The roof of a small quadcopter covers its circuit board and camera, carries the power button, and presses a block of foam on the air-pressure sensor. With the datum on the floor under the rotors' centre (nose −y, z up), the frame's edge lies at z 25.5 and dips to 22.5 between y −15 and 13; the frame runs from y −62 to 72 and, without its hinge shoulders, which end at z 24.2, is 60.1 mm wide ahead of the dip, 51.5 at its waist and wider behind; the camera is a ball of 15.8 mm with its middle at x 0, y −64, z 10.65; 1.7 mm screws come up through tubes ending at z 21, with recesses 3.6 wide and 0.6 deep, at x ±20.7, y −64.9 and x ±19.2, y 54; the button is a disc of 11.6 mm at x 0, y 11.7 with a 4 mm neck toward the tail and a 1.86 mm eye at y 27.7, whose top is at z 31.6; and the foam, 5 mm square and 4 thick, stands on z 27.75 at x −15.2, y −3.9 and wants 0.8 mm of squeeze. Folded propellers pass over it at z 39, and 100,000 are made a year.

This is the face that the buyer sees, so it is moulded in ABS, gated at the tail below the visible face. The wall is 0.92 mm. The roof is crowned and reaches z 34.6 at most, more than 4 mm under the folded blades.

The rim follows the frame's edge and drops to z 16.4 at the nose to cover the top of the camera.

Four bosses, 3.4 mm across at the tip, enter the tubes' recesses and so locate the roof. Their screw holes are cored up to z 29.7 in front and 27.8 behind, which avoids solid lumps under the surface. A rib ties each boss to the side wall.

The visible face shows sink marks where anything thicker than 0.55 mm (60% of 0.92) meets the wall from behind. These ribs and the foam's cross are therefore 0.5 mm thick at the root; at 0.9 mm they would be 0.35 mm over. The button's peg is cored with a 0.8 mm hole up to z 32.1, which leaves a wall of 0.5 mm, and its seat is a cross of 0.5 mm ribs; a solid peg would be 1.8 mm thick, on a solid seat 4 mm across.

The bosses' own walls are nearly 1.2 mm, twice what the face allows, because the screws form their threads in them. A groove 0.8 mm wide and 0.3 mm deep round each boss thins the roof there to 0.62 mm, and the outside has a fine spark texture (VDI 3400, Ref 24) to hide what the bosses still show. The sides' draft of 1.5° lets the texture leave the mould unscratched.

The button's opening leaves 0.4 mm round the disc. Its eye goes on a 1.8 mm peg under the roof.

A cross of two ribs ends at z 30.95 and presses the foam: 27.75 + 4 − 30.95 = 0.8 mm.

CAD program (build123d, mm):

```python
"""Canopy."""

import math
from functools import cache
from build123d import *

CANOPY_WALL = 0.92
SHOW_RIB = 0.5  # under 60% of the wall, against sink marks
BOSS_GROOVE_D, BOSS_GROOVE_DEPTH = 5.2, 0.3
DRAFT, RIB_DRAFT = 1.5, 0.6
LEAD_IN = 0.3
PILOT_D = 1.1
PILOT_DEPTH = 5
BIG_PILOT_D = 1.35
BIG_BOSS_D = 3.4
DECK_Z = 25.5
WAIST_Z = 22.5
APRON_Z = 16.4
WAIST = [(-17, DECK_Z), (-15, WAIST_Z), (13, WAIST_Z), (17, DECK_Z)]
CANOPY = [(20.8, -74, 1.5), (30.4, -60, 3), (30.5, -17, 1.5), (25.8, -8, 1.5), (25.2, 15, 10), (22.6, 69, 3), (13, 74, 8)]
APRON_END, CREASE_R, CANOPY_EDGE_R = -59, 3, 0.8
ROOF = [(-76, 20.8, 29.7, 0.1, 0.3), (-60, 18, 32.2, 0.5, 0.34), (-45, 16.4, 33.4, 0.8, 0.34), (-28, 15.6, 33.7, 0.9, 0.34),
        (-10, 15.3, 33.4, 0.9, 0.38), (12, 15, 32.9, 0.9, 0.5), (35, 14.8, 31.8, 0.9, 0.47), (55, 14.5, 30.6, 0.8, 0.38), (76, 14.2, 28.7, 0.7, 0.28)]
BUTTON_Y, BUTTON_Z, BUTTON_D, BUTTON_GAP, NECK_W, NECK_END = 11.7, 33.8, 11.6, 0.4, 4, 7.8
BUTTON_PEG = 16
PEG_D, PEG_BORE = 1.8, 0.8
BUTTON_SEAT_Z = 31.6
BODY_SCREWS = [(side * x, y) for x, y in ((20.7, -64.9), (19.2, 54)) for side in (1, -1)]
WELL_TOP = 21
SPIGOT = 0.6
BOSS_FLOORS = (29.7, 29.7, 27.8, 27.8)
BOARD_T = 0.8
FLIGHT_Y = -1.5
FLIGHT_Z = 26
BAROMETER, BAROMETER_H, BAROMETER_FOAM, BAROMETER_FOAM_T, FOAM_SQUEEZE = (-15.2, -2.4), 0.95, 5, 4, 0.8  # Bosch BMP280
UP = (Align.CENTER, Align.CENTER, Align.MIN)
CUT = Mode.SUBTRACT


def lean(height, draft=DRAFT):
    return abs(height) * math.tan(math.radians(draft))


def both_sides(half):
    return [*half, *((-x, y, r) for x, y, r in reversed(half))]


def oblong(x0, y0, x1, y1, r=0):
    return [(x0, y0, r), (x1, y0, r), (x1, y1, r), (x0, y1, r)]


def centred(x, y, width, length, r=0):
    return oblong(x - width / 2, y - length / 2, x + width / 2, y + length / 2, r)


def plan(corners, inset=0, z=0):
    """The level outline through corners (x, y, radius) at height z, set in all round by inset."""
    if sum(a[0] * b[1] - b[0] * a[1] for a, b in zip(corners, [*corners[1:], corners[0]])) < 0:
        corners = corners[::-1]
    spots, moved = [Vector(x, y) for x, y, _ in corners], []
    for k, (_, _, radius) in enumerate(corners):
        come, go = (spots[k] - spots[k - 1]).normalized(), (spots[(k + 1) % len(spots)] - spots[k]).normalized()
        inward = Vector(-come.Y - go.Y, come.X + go.X) / (1 + come.dot(go))
        moved.append((spots[k] + inward * inset, radius and max(radius - inset * math.copysign(1, come.cross(go).Z), 0.3)))
    with BuildSketch(Plane.XY.offset(z)) as outline:
        Polygon(*((spot.X, spot.Y) for spot, _ in moved), align=None)
        for spot, radius in moved:
            if radius:
                fillet(outline.vertices().sort_by_distance(spot)[0], radius)
    return outline.sketch


def profile(plane, points):
    with BuildSketch(plane) as outline:
        Polygon(*points, align=None)
    return outline.sketch


def block(corners, levels, mode=Mode.ADD):
    """A body on one outline, through levels (z, inset)."""
    loft([plan(corners, inset, z) for z, inset in levels], ruled=True, mode=mode)


def rib(corners, root, tip, mode=Mode.ADD):
    """A rib or a pocket that has the outline at its tip and widens toward its root."""
    block(corners, [(root, -lean(tip - root, RIB_DRAFT)), (tip, 0)], mode)


def post(x, y, d, root, tip, mode=Mode.ADD):
    """A boss or a cored hole that is d across at its tip and widens toward its root."""
    radii = (d / 2 + lean(tip - root, RIB_DRAFT), d / 2)
    with Locations((x, y, min(root, tip))):
        Cone(*(radii if root < tip else radii[::-1]), abs(tip - root), align=UP, mode=mode)


def disc(x, y, d, z0, z1, mode=Mode.ADD):
    with Locations((x, y, min(z0, z1))):
        Cylinder(d / 2, abs(z1 - z0), align=UP, mode=mode)


def lead_in(x, y, d, mouth, inward, size=LEAD_IN):
    """The chamfer at the mouth of a bore that runs up (inward = 1) or down (-1)."""
    radii = (d / 2 + size, d / 2 - size)
    with Locations((x, y, mouth + min(inward, 0) * 2 * size)):
        Cone(*radii[::inward], 2 * size, align=UP, mode=CUT)


def pilot(x, y, mouth, inward, depth=PILOT_DEPTH, d=PILOT_D):
    post(x, y, d - lean(depth, RIB_DRAFT), mouth, mouth + inward * depth, CUT)
    lead_in(x, y, d, mouth, inward, 0.2)


def roof_section(y, half, crease, rise, fall, sink):
    edge = 34
    with BuildSketch(Plane.XZ.offset(-y)) as section:
        with BuildLine():
            top = crease - sink * math.hypot(1, fall)
            ThreePointArc((-half, top), (0, crease + rise - sink), (half, top))
            eave = top - (edge - half) * fall
            Polyline((half, top), (edge, eave), (edge, 5), (-edge, 5), (-edge, eave), (-half, top))
        make_face()
        fillet(section.vertices().group_by(Axis.Y)[-1], CREASE_R - sink)
    return section.sketch


@cache
def canopy_body(inset):
    with BuildPart() as body:
        loft([roof_section(*row, inset) for row in ROOF])
        block(both_sides(CANOPY), [(APRON_Z - 2, inset - lean(2)), (APRON_Z + 22, inset + lean(22))], Mode.INTERSECT)
        if not inset:
            sides = body.faces().filter_by(lambda face: abs(face.normal_at().Z) < 0.1)
            fillet(sides.edges().filter_by(lambda edge: edge.bounding_box().min.Z > APRON_Z), CANOPY_EDGE_R)
    return body.part


def under_rim():
    """All that lies below the canopy's rim, seen from the side."""
    return profile(Plane.YZ, [(-100, -10), (100, -10), (100, DECK_Z), *WAIST[::-1], (APRON_END, DECK_Z), (APRON_END - 0.6, APRON_Z), (-100, APRON_Z)])


def button_outline(gap, z):
    """The button's disc and neck about its own middle, with gap all round, but half of it at the neck's end."""
    with BuildSketch(Plane.XY.offset(z)) as outline:
        Circle(BUTTON_D / 2 + gap)
        Rectangle(NECK_W + 2 * gap, NECK_END + gap / 2, align=(Align.CENTER, Align.MIN))
    return outline.sketch


FOAM_SEAT_Z = FLIGHT_Z + BOARD_T + BAROMETER_H + BAROMETER_FOAM_T - FOAM_SQUEEZE
ABOVE_ROOF = BUTTON_Z + 2

with BuildPart() as canopy:
    add(canopy_body(0))  # its outside has a fine spark texture, VDI 3400 Ref 24
    add(canopy_body(CANOPY_WALL), mode=CUT)
    extrude(under_rim(), amount=50, both=True, mode=CUT)
    with BuildPart(mode=CUT):  # grooves that thin the roof round the bosses
        for x, y in BODY_SCREWS:
            disc(x, y, BOSS_GROOVE_D, DECK_Z, ABOVE_ROOF)
        loft([roof_section(*row, CANOPY_WALL - BOSS_GROOVE_DEPTH) for row in ROOF], mode=Mode.INTERSECT)
    with BuildPart():  # short screw bosses, cored up to the roof, and the seats of the button and of the barometer's foam
        for x, y in BODY_SCREWS:
            post(x, y, BIG_BOSS_D, ABOVE_ROOF, WELL_TOP - SPIGOT)
            rib(oblong(x, y - 0.2, x + math.copysign(8, x), y + 0.2), ABOVE_ROOF, DECK_Z + 0.3)  # widens to SHOW_RIB at the roof
        disc(0, BUTTON_Y + BUTTON_PEG, PEG_D, BUTTON_SEAT_Z - 2, ABOVE_ROOF)
        for size in ((NECK_W, SHOW_RIB), (SHOW_RIB, NECK_W)):
            rib(centred(0, BUTTON_Y + BUTTON_PEG, *size), ABOVE_ROOF, BUTTON_SEAT_Z)
        for size in ((BAROMETER_FOAM, SHOW_RIB), (SHOW_RIB, BAROMETER_FOAM)):
            rib(centred(BAROMETER[0], FLIGHT_Y + BAROMETER[1], *size), ABOVE_ROOF, FOAM_SEAT_Z)
        block(both_sides(CANOPY), [(APRON_Z, CANOPY_WALL / 2), (ABOVE_ROOF + 2, CANOPY_WALL / 2 + lean(ABOVE_ROOF + 2 - APRON_Z))], Mode.INTERSECT)
        loft([roof_section(*row, CANOPY_WALL / 2) for row in ROOF], mode=Mode.INTERSECT)
    for (x, y), floor in zip(BODY_SCREWS, BOSS_FLOORS):
        pilot(x, y, WELL_TOP - SPIGOT, 1, floor - WELL_TOP + SPIGOT, BIG_PILOT_D)
    post(0, BUTTON_Y + BUTTON_PEG, PEG_BORE, BUTTON_SEAT_Z - 2, BUTTON_SEAT_Z + 0.5, CUT)  # cores the button's peg up to the roof
    extrude(Pos(0, BUTTON_Y) * button_outline(BUTTON_GAP, BUTTON_SEAT_Z), amount=4, mode=CUT)

result = canopy.part
```
